When a centrifuge's lid is shut, this pin holds a safety switch in; when the lid rises, it lets go. Heights are in mm from the lower face of the lid's boss that carries it.

- Boss: hole of 2.98 diameter, 4.5 deep.
- The pin passes a 4 mm hole in the body, whose upper edge is 2 below the boss.
- Shut, its end holds the switch's lever 14.5 below the boss. The lever pushes back with 0.8 N.
- The lid turns about an axis 120.5 to the rear and 3.5 below the boss, so the pin enters on an arc. It must find the hole and not rub.
- It meets drips, water and ethanol, and must never work loose.
- Quantity: 20,000 a year.

Grip, length and arc settle this pin. It is 3 mm stainless wire, 19 mm long: 4.5 in the boss and 14.5 below it. The top is knurled to bite in the 2.98 hole.

The end hangs 11 mm below the hinge axis, so on its way in it strays up to 0.5 mm forward. A plain 3 mm end has only 0.5 mm of room all round in the 4 mm hole, and the arc would use it all up. The last 7 mm therefore taper to 1 mm. The tip finds the hole even when it is 1.5 mm off centre, and the full diameter, which sits higher, strays by less than 0.1 mm where it enters.

Wire is cut and the point turned on an automatic lathe, then the pin is knurled and tumbled. A single blow can't form this point: from 3 to 1 mm the section shrinks by 89%, far more than stainless wire takes at once. At 0.8 N the lever's load is slight, so a 1 mm tip is enough.

The part in FreeCAD (millimetres):

```python
"""Interlock pin, point down. z = 0 is its top end, 4.5 above the lower face of the lid's boss. The knurl at the top is drawn plain."""

import FreeCAD as App
import Part
from FreeCAD import Vector

pin_d = 3
pin_length = 19
pin_point, pin_tip_d = 7, 1  # the pin swings in on an arc: its long point finds the hole and clears it


def turned(*points):
    """A solid of revolution about z from (radius, height) points."""
    corners = [Vector(r, 0, z) for r, z in points]
    face = Part.Face(Part.makePolygon(corners + corners[:1]))
    return face.revolve(Vector(0, 0, 0), Vector(0, 0, 1), 360)


pin_profile = [(0, 0), (pin_d / 2 - 0.3, 0), (pin_d / 2, -0.3), (pin_d / 2, pin_point - pin_length), (pin_tip_d / 2, -pin_length), (0, -pin_length)]

result = turned(*pin_profile)
Part.show(result)
```
